Background: a low indoor robot looks ahead with an ultrasonic module under the front of its platform. This part carries the module and keeps chair legs off its circuit board. The datum is the platform's underside, its front edge and its centre line.

- Module: board 45 x 20 mm, centre 21 mm down, facing forward. Two round cans, 16 mm diameter and 12 mm high, sit 12 mm each side of the centre.
- Module's screws: M2, seen from ahead at 20.5 mm to the right and 8 mm above its centre, and 20.5 mm to the left and 8 mm below. Spacers hold the board 5 mm behind this part.
- Platform: two M3 threads, 18 mm each side of centre, 26 mm behind the edge.
- Knock: 50 N backward at the part's lowest edge.
- Room: 29 mm from the centre line on one side, where the power switch's mount begins, and 50 mm on the other; 48 mm down, and not ahead of the platform.
- Ten a year.

The cans need a clear view while the board needs cover, so a bent plate stands in front of the board and the cans look through it. It is 2 mm 5052-H32, laser-cut and bent once.

The windows are 17 mm, which gives the cans 0.5 mm all round; they stand 5 mm proud. The plate is 55 x 35 mm, so it extends 4 mm below the board and 5 mm past each end. A chair leg therefore hits metal or a can, not the board's edge.

The windows weaken the flange most about 18 mm down, where 23 mm of width remains: 50 x 17 / (23 x 2² / 6) = 55 MPa. The foot sees about the same at its screws, 50 x 35 / (48.2 x 2² / 6) = 54 MPa. The alloy yields at 160 MPa or more. The foot runs 26 mm back, 7 mm past the screws, so it braces against the platform.

The model, in build123d:

```python
"""Sonar bracket.

The origin is on the platform's underside and centre line, at the flange's front face, 7 mm behind the platform's front edge. +y runs backward, +z up.
"""

from build123d import *

CLEAR = {2: 2.4, 3: 3.4, 4: 4.5}
SHEET, BEND_R, SHEET_CORNER = 2, 2, 3
SONAR_BRACKET = (55, 26, 35)
SONAR_BRACKET_SCREWS = [(-18, 19), (18, 19)]
SONAR_DROP = 21
SONAR_CANS = 24
SONAR_WINDOW = 17
SONAR_HOLES = [(-20.5, -8), (20.5, 8)]
SIDES = (-1, 1)  # of the centre line
SONAR_FLANGE = [*[(side * SONAR_CANS / 2, SONAR_DROP, SONAR_WINDOW) for side in SIDES], *[(x, SONAR_DROP - y, CLEAR[2]) for x, y in SONAR_HOLES]]
size = SONAR_BRACKET
nose = SHEET_CORNER
foot_holes = SONAR_BRACKET_SCREWS
flange_holes = SONAR_FLANGE
sheet = SHEET
radius = BEND_R

width, foot, drop = size
with BuildPart() as bracket:
    with BuildSketch(Plane.YZ) as section:
        Polygon((0, 0), (0, -drop), (sheet, -drop), (sheet, -sheet), (foot, -sheet), (foot, 0), align=None)
        fillet(section.vertices().sort_by_distance((sheet, -sheet, 0))[0], radius)
        fillet(section.vertices().sort_by_distance((0, 0, 0))[0], radius + sheet)
    extrude(amount=width / 2, both=True)
    fillet(bracket.edges().filter_by(Axis.Y).group_by(Axis.Z)[0], nose)
    fillet(bracket.edges().filter_by(Axis.Z).group_by(Axis.Y)[-1], SHEET_CORNER)
    with BuildSketch():
        with Locations(*foot_holes):
            Circle(CLEAR[3] / 2)
    extrude(amount=-sheet, mode=Mode.SUBTRACT)
    with BuildSketch(Plane.XZ):
        for x, down, d in flange_holes:
            with Locations((x, -down)):
                Circle(d / 2)
    extrude(amount=-sheet, mode=Mode.SUBTRACT)

result = bracket.part
```
